Behind the backrest of a rehabilitation bed, this upright ties the lower part of the lifting frame to a round post near the backrest's head end. It starts on the flat top edge of an 8 mm steel cheek, and 682 mm above that edge the post's end, 32 mm across with an M8 thread, meets its rear face; the screw has to go in from the front and must not stand proud, since the backrest's bars move in a plane 27.5 mm in front of the post's end. If the backrest gives under a lying patient of 100 kg, it can press on the middle with 250 N, and 120 of these are needed a year.

A slim bar with welded and screwed ends calls for a standard section. I take 25 × 25 × 2 mm S355 hollow section, sawn to 705 mm, which runs 23 mm past the post's screw. It leaves 2.5 mm to the backrest's bars, and it welds to the cheek.

As a beam over 682 mm, 250 N at its middle gives 43 N m. Over a section modulus of 1228 mm³, rounded corners allowed for, that is 35 MPa, and it sags by about 0.5 mm.

The screw is hidden inside the tube. The front wall has a 14 mm hole that lets the 13 mm head of an M8 cap screw through; the rear wall has a 9 mm hole, and the head bears on it from within. So nothing stands proud, and tightening doesn't crush the tube. The ends are deburred by hand before coating.

The model, in CadQuery:

```python
"""Rest bar."""

import cadquery as cq

CLEAR = {3: 3.4, 4: 4.5, 5: 5.5, 6: 6.6, 8: 9, 10: 11, 12: 13}  # ISO 273 clearance holes
POST_Z = 1942
REST_BAR = 25
REST_Z = (1260, 1965)


def box_tube(w, h, wall, length):
    bore = (
        cq.Workplane("XY")
        .rect(w - 2 * wall, h - 2 * wall)
        .extrude(length)
        .edges("|Z")
        .fillet(0.5 * wall)
    )
    return (
        cq.Workplane("XY")
        .rect(w, h)
        .extrude(length)
        .edges("|Z")
        .fillet(1.5 * wall)
        .cut(bore)
    )


bar = box_tube(REST_BAR, REST_BAR, 2, REST_Z[1] - REST_Z[0])
for way, d in ((-1, CLEAR[8]), (1, 14)):  # the screw bears on the rear wall
    bar = bar.cut(
        cq.Workplane("YZ", origin=(0, 0, POST_Z - REST_Z[0]))
        .circle(d / 2)
        .extrude(way * REST_BAR)
    )

result = bar
```
